A radiotherapy machine stands on a steel frame grouted into a floor pit 260 mm deep. This part is the frame's long member, one on each side. Lengths run from its front end.

- It supports the machine from 0 to 2,800 mm.
- Floor covers 9.5 mm thick lie on it, flush with the floor. Their M6 screws are at 60, 480, 600, 1,240 and 1,830 mm, on its centre line.
- Cross members meet its inner side: 80 mm square ties at 240 and 840 mm, a plate from 80 to 1,400 mm, the stand's sole plate from 1,910 to 2,785 mm, and bearers for the covers, 50 mm wide and 30 mm high, at 75, 1,005, 1,470 and 1,875 mm.
- A plate 4.8 mm thick, welded across the frame, closes its front end.
- Levelling points are at 240 and 2,540 mm.
- The machine weighs up to 6,500 kg, half on each side. The beam should bear this even where grout is missing.
- Damp concrete surrounds it.
- 120 are needed a year.

The pit less the cover leaves 250 mm of height, and the beam uses all of it. It is a rectangular tube of mild steel S235, 100 by 250 by 6 mm, sawn to 2,800 mm and drilled in a jig.

A closed section gives flat sides to weld the cross members to, and resists the twist they bring. Without grout, 32 kN in the middle of the 2,300 mm between levelling points makes 18 kN m. With its rounded corners the section modulus is about 243,000 mm³, so the stress is about 76 MPa, well below the steel's 235.

Five M6 holes in the upper wall take the cover screws, with the full 6 mm of wall as thread. All other joints are welds, so the tube needs no further machining. The inner side stays open to the damp pit after grouting, where a plain primer would soon rust through. So the welded frame is blasted and painted with two coats of epoxy, 0.2 mm thick in all, with the screw holes plugged meanwhile.

Through an open rear end, wet grout would run in and damp would reach the bare inside. Before the frame is painted, a steel plate 90 by 240 mm, 4.8 mm thick like the front one, is therefore welded over that end all round. It stands out behind the 2,800 mm of tube. The screw holes let hot air out during welding, and the cover screws fill them later.

CAD program (FreeCAD, mm):

```python
"""Floor beam. The origin is the middle of the tube, and its front end is at y = -1400.

The constants for places along the beam count from a point 540 behind the front end.
"""

import FreeCAD as App
import Part
from FreeCAD import Vector

STAND_BACK = 2260
BEAM_W = 100
BEAM_H = 250
BEAM_FRONT = -540
BEAM_WALL = 6
CAP_W, CAP_H, CAP_T = 90, 240, 4.76  # leaves a ledge on the tube's end for the weld
PIT_COVER_SCREWS = (-480, -60, 60, 700, 1290)
BEAM_LENGTH = STAND_BACK - BEAM_FRONT


def drill(shape, seats, d, deep):
    holes = [Part.makeCylinder(d / 2, deep, seat, Vector(0, 0, -1)) for seat in seats]
    return shape.cut(holes)


def rounded_bar(wide, high, radius):
    bar = Part.makeBox(wide, BEAM_LENGTH, high, Vector(-wide / 2, -BEAM_LENGTH / 2, -high / 2))
    long_edges = [e for e in bar.Edges if abs(e.Length - BEAM_LENGTH) < 1e-6]
    return bar.makeFillet(radius, long_edges)


def box_section(wide, high, wall):
    outside = rounded_bar(wide, high, 1.5 * wall)
    inside = rounded_bar(wide - 2 * wall, high - 2 * wall, 0.5 * wall)
    return outside.cut(inside)


part = box_section(BEAM_W, BEAM_H, BEAM_WALL)

# the cap keeps grout and damp out of the rear end
cap = Part.makeBox(CAP_W, CAP_T, CAP_H, Vector(-CAP_W / 2, BEAM_LENGTH / 2, -CAP_H / 2))
part = part.fuse(cap).removeSplitter()

screws = [Vector(0, y - (STAND_BACK + BEAM_FRONT) / 2, BEAM_H / 2) for y in PIT_COVER_SCREWS]
part = drill(part, screws, 6, BEAM_WALL)

result = part
Part.show(result)
```
